Design the rod that carries the thrust of a small air cylinder from its piston to the user's fitting. With the rod retracted, distances count rearward from the body's front face; minus means ahead of it.

- Fitting: male M18 x 1.5 thread, 26 mm long, tip at -33.5.
- A 17 mm spanner must hold the rod just ahead of the face.
- Seal: 20 mm nitrile lip seal from 2.2 to 5.8. It passes over the thread at assembly.
- Bushing: 20.02 mm bore, from 8.7 to 18.7.
- Piston: aluminium, front at 49.2, back at 55.5. Its hole is 14 mm, widening to 17 mm over the last 2 mm before 55.2. The rod must not stand out behind.
- Stroke: 30 mm outward, up to 500 mm/s, for 2 million double strokes.
- Loads: 1,963 N push, 1,649 N pull, 20 N sideways at the tip.
- Stops: the piston strikes metal at both ends. The payload on the fitting brings up to 0.46 J to each blow.
- 10,000 are needed a year.

Steady stress hardly matters here: the pull gives 1,649 / 154 = 11 MPa in the 14 mm spigot. Wear, the seal and the blows at the stops decide instead. C45 is turned from bar, ground to 19.93 mm and hard chromed up to its running size.

A 17 mm neck ends the thread. From there a 30° ramp lifts the seal onto the shank without cutting it. The two spanner flats end in the same slope, which stops just short of the seal when the rod is retracted.

At the rear, a shoulder takes the push. The spigot is 0.04 mm over the piston's hole, so it centres the piston and closes the air path between the chambers. Its end is swaged out to 17 mm and carries the pull over 73 mm² of projected area, at 23 MPa. This needs no length behind the piston, where a nut would stand out. The price is a joint that can't be taken apart.

The front stop loads this joint hardest: the piston halts, and the payload pulls on the swaged end. If the parts give 0.1 mm in all, which is an assumption, 0.46 J makes a peak of 2 x 460 / 0.1 = 9,200 N. That is 60 MPa in the spigot and 126 MPa under the swage, where the piston's 6061-T6 yields at about 275 MPa. With half that give it would be 252 MPa, which leaves almost nothing. So the swaged joint must still be tested at 0.46 J for the full 2 million double strokes before the series is made.

The model, in build123d:

```python
"""Rod. The rod as swaged."""

from math import radians, tan
from build123d import *

STROKE = 30
EDGE = 0.3
SEAL_RAMP = 30  # degrees, on the rod where its seal passes
LENGTH = 60.5
REAR_WALL = 5
FLOOR_Z = LENGTH - REAR_WALL
HUB_END_Z = 19.2
ROD_D = 20
ROD_PLAY = 0.07  # as ground; the chrome brings it to f8
TIP_Z = -33.5
THREAD_D = 18
THREAD_L = 26
TIP_CHAMFER = 1.2
NECK_D, NECK_L = 17, 1.4
FLATS_AF, FLATS_END_Z = 17, -0.5  # for a 17 mm spanner
SPIGOT_D, SPIGOT_PRESS = 14, 0.04
SWAGE_D, SWAGE_L, SWAGE_SINK = 17, 2, 0.3  # the rod's end, spread into the piston's countersink
PISTON_Z = HUB_END_Z + STROKE
ROD_END_Z = FLOOR_Z - SWAGE_SINK


def slope(degrees):
    return tan(radians(degrees))


def half_section(points):
    """A closed outline of (radius, z) points, ready to revolve about Z."""
    with BuildSketch(Plane.XZ) as section:
        with BuildLine():
            Polyline(*points, close=True)
        make_face()
    return section.sketch


def rod_outline():
    """(radius, z) from the rod's tip to the root of its spigot."""
    shank, neck_z = (ROD_D - ROD_PLAY) / 2, TIP_Z + THREAD_L
    run_out = (THREAD_D - NECK_D) / 2 / slope(SEAL_RAMP)
    ramp = (shank - NECK_D / 2) / slope(SEAL_RAMP)
    return [(THREAD_D / 2 - TIP_CHAMFER, TIP_Z), (THREAD_D / 2, TIP_Z + TIP_CHAMFER), (THREAD_D / 2, neck_z - run_out),
            (NECK_D / 2, neck_z), (NECK_D / 2, neck_z + NECK_L), (shank, neck_z + NECK_L + ramp),
            (shank, PISTON_Z - EDGE), (shank - EDGE, PISTON_Z), ((SPIGOT_D + SPIGOT_PRESS) / 2, PISTON_Z)]


end = None

end = end or [((SPIGOT_D + SPIGOT_PRESS) / 2, ROD_END_Z - SWAGE_L), (SWAGE_D / 2, ROD_END_Z), (0, ROD_END_Z)]
flat, outside = FLATS_AF / 2, ROD_D / 2
with BuildPart() as rod:
    revolve(half_section([(0, TIP_Z), *rod_outline(), *end]), Axis.Z)
    with BuildSketch(Plane.XZ):
        Polygon((flat, TIP_Z + THREAD_L + NECK_L), (outside, TIP_Z + THREAD_L + NECK_L),
                (outside, FLATS_END_Z + (outside - flat) / slope(SEAL_RAMP)), (flat, FLATS_END_Z), align=None)
        mirror(about=Plane.YZ)
    extrude(amount=outside, both=True, mode=Mode.SUBTRACT)

result = rod.part
```
